Closing the back of a servo motor against dust, this part carries the rear ball bearing, 17 x 6 mm, under 32 N across, 79 N backwards and 58 N forwards. From the joint with the housing (y 0, back positive; x right and z up seen from the front), it meets a 36 mm bore in a 39 mm square rim, M3 threads at ±16.3, ±16.3, a 2 mm dowel at (-11.2, 16.8) and, in front, an earth lug with an M2.5 screw at radius 12.6, 45°. Behind, it takes a spring that presses on the bearing, which spans y -1.7 to 4.3 and must stand 0.3 mm proud (M2 at 0, ±11.4), an encoder ring of 31.15 mm (M2 at ±13.4, 0; 1.52 mm pegs at radius 14.2, 150° and 300°) and a cover of 33.8 mm bore (M2 at 16.8, -11.2 and its quarter turns); 50,000 a year.

Many features on one disc suit a die casting in A380, turned from both sides for its seats.

A spigot of 35.98 mm centres it in the housing, with a groove 1.3 wide and 0.8 deep for a 1 mm O-ring. The bearing seat is 17.01 mm and ends at a shoulder with a 14.4 mm hole, which takes the forward pull. The rear face lies at y 4, so the bearing stands 0.3 mm proud for its spring.

One ring on that face, 1.5 mm high, does two jobs: its 31.2 mm inside centres the encoder ring, and its 33.6 mm outside the cover. Two peg holes, not opposite each other, allow the encoder one position only.

Three pockets, 4 mm deep, lighten the front. Ribs 6 mm wide stay between them, where the M2 screws of spring and encoder need thread. The fourth quarter stays solid as the earth lug's seat. The corners are sunk to y 2 for the M3 heads.

CAD program (build123d, mm):

```python
"""Rear plate. Here y counts from the motor's mounting face, so the joint with the housing lies at y 45."""

import math
from build123d import *

frame = 40
corner_r = 4
bolt_circle = 46
corner = bolt_circle / 2 * math.cos(math.radians(45))
ear_corners = [(corner, -corner), (-corner, corner)]
full_corners = [(corner, corner), (-corner, -corner)]
slip, lead_in = 0.02, 0.3
dowel_d = 2
dowel_play = 0.1
cast_draft = 2
core_draft = 5
clearance = {2: 2.3, 2.5: 2.8, 3: 3.3}
rim = 39
housing_end_y = 45
mouth_d = 36
plate_dowel = (-11.2, 16.8)
rear_bearing = (6, 17, 6, 8.9)
plate_corner_y, plate_back_y, notch, notch_r = 47, 49, 13.2, 3
plate_front_y, plate_web_y, plate_hole, plate_hub_d, plate_ring_id, plate_rib = 42, 46, 14.4, 21, 31.6, 6
register_od, register_id, register_h = 33.6, 31.2, 1.5
seal_groove_w = 1.3
seal_groove_depth = 0.8
seal_y = 43.5
retainer_screw_r = 11.4
bearing_proud = 0.3  # within 0.07; the retainer springs at 480 N/mm, so it presses with 110 to 180 N against up to 79 N of thrust, at under 1000 MPa
earth_r = 12.6
earth_angle = 45
earth_pocket_d = 5.7
earth_seat_y = 45.8
hub_y = plate_back_y + bearing_proud
rear_bearing_y = hub_y - rear_bearing[2]
encoder_screw_r = 13.4
peg_d = 1.5
peg_h = 1.5
peg_r = 14.2
peg_angles = (150, 300)
cover_screw_at = (16.8, -11.2)
FRONT = (0, -1, 0)
BACK = (0, 1, 0)


def across(y):
    """The plane across the axis at y. It faces the front, with X to the right and Z up."""
    return Plane.XZ.offset(-y)


def from_behind(y):
    """The plane across the axis at y, facing the back."""
    return Plane((0, y, 0), x_dir=(-1, 0, 0), z_dir=BACK)


def polar(r, angle):
    return r * math.cos(math.radians(angle)), r * math.sin(math.radians(angle))


def quarters(x, z):
    return [(x, z), (-z, x), (-x, -z), (z, -x)]


def slope(length, angle):
    return length * math.tan(math.radians(angle))


def outline(points, plane=Plane.XY):
    with BuildSketch(plane) as sketch:
        Polygon(*points, align=None)
    return sketch.sketch


def lathe_section(points):
    """Half a section from (diameter, y) points, to be revolved about Y."""
    return outline([(d / 2, y) for d, y in points])


retainer_screws = [(0, retainer_screw_r), (0, -retainer_screw_r)]
encoder_pegs = [polar(peg_r, a) for a in peg_angles]
encoder_screws = [(encoder_screw_r, 0), (-encoder_screw_r, 0)]
cover_screws = quarters(*cover_screw_at)
earth_screw = polar(earth_r, earth_angle)
spigot_d, seal_root_d = mouth_d - slip, mouth_d - 2 * seal_groove_depth
plate_spigot = [(spigot_d - 2 * lead_in, plate_front_y), (spigot_d, plate_front_y + lead_in), (spigot_d, housing_end_y)]
plate_register = [(register_od - 2 * lead_in, plate_back_y + register_h), (register_od, plate_back_y + register_h - lead_in), (register_od, plate_back_y)]
plate_seat = [(register_id + 2 * lead_in, plate_back_y + register_h), (register_id, plate_back_y + register_h - lead_in), (register_id, plate_back_y),
              (rear_bearing[1] + 2 * lead_in, plate_back_y), (rear_bearing[1] + slip / 2, plate_back_y - lead_in),
              (rear_bearing[1] + slip / 2, rear_bearing_y), (plate_hole, rear_bearing_y), (plate_hole, plate_front_y)]


def plate_outside(stock=0):
    """The square band of the rear plate, with a seat for a screw head sunk in each corner."""
    with BuildPart() as band:
        with BuildSketch(from_behind(housing_end_y - stock)):
            RectangleRounded(rim + slope(2 * stock, cast_draft), rim + slope(2 * stock, cast_draft), corner_r)
        extrude(amount=plate_back_y - housing_end_y + 2 * stock, taper=cast_draft)
        for x, z in quarters(notch + 5, notch + 5):
            with BuildSketch(from_behind(plate_corner_y)), Locations((x, z)):
                RectangleRounded(10, 10, notch_r)
            extrude(amount=4, taper=-cast_draft, mode=Mode.SUBTRACT)
    return band.part


def plate_pockets(stock=0):
    """Three cored pockets between the ribs that take the screws. The fourth quarter is the seat of the earth lug."""
    lean = slope(plate_web_y - plate_front_y, core_draft)
    with BuildPart() as pockets:
        with BuildSketch(across(plate_web_y)) as floors:
            Circle(plate_ring_id / 2 - lean)
            Circle(plate_hub_d / 2 + lean, mode=Mode.SUBTRACT)
            for angle in (0, 90):
                Rectangle(frame, plate_rib + 2 * lean, rotation=angle, mode=Mode.SUBTRACT)
            Rectangle(frame, frame, align=(Align.MIN, Align.MIN), mode=Mode.SUBTRACT)
            fillet(floors.vertices(), 1)
        extrude(amount=plate_web_y - plate_front_y + stock, dir=FRONT, taper=-core_draft)
        fillet(pockets.edges().group_by(Axis.Y)[-1], 0.8)
    return pockets.part


with BuildPart() as plate:
    add(plate_outside())
    revolve(lathe_section([(0, plate_front_y), *plate_spigot, (register_od, housing_end_y), *plate_register[::-1], (0, plate_back_y + register_h)]), Axis.Y)
    revolve(lathe_section([(0, plate_back_y + register_h), *plate_seat, (0, plate_front_y)]), Axis.Y, mode=Mode.SUBTRACT)
    with BuildSketch(across(seal_y)):
        Circle(frame / 2)
        Circle(seal_root_d / 2, mode=Mode.SUBTRACT)
    extrude(amount=seal_groove_w / 2, both=True, mode=Mode.SUBTRACT)
    add(plate_pockets(), mode=Mode.SUBTRACT)
    with Locations(across(plate_front_y)):
        with Locations(*ear_corners, *full_corners):
            Hole(clearance[3] / 2)
        with Locations(*cover_screws, *retainer_screws, *encoder_screws):
            Hole(2 / 2)
        with Locations(plate_dowel):
            Hole((dowel_d + dowel_play) / 2)
        with Locations(earth_screw):
            Hole(clearance[2.5] / 2)
    with BuildSketch(from_behind(earth_seat_y)), Locations((-earth_screw[0], earth_screw[1])):
        Circle(earth_pocket_d / 2)
    extrude(amount=plate_back_y - earth_seat_y, mode=Mode.SUBTRACT)
    with BuildSketch(across(plate_back_y)), Locations(*encoder_pegs):
        Circle(peg_d / 2)
    extrude(amount=peg_h + 0.4, mode=Mode.SUBTRACT)

result = plate.part
```
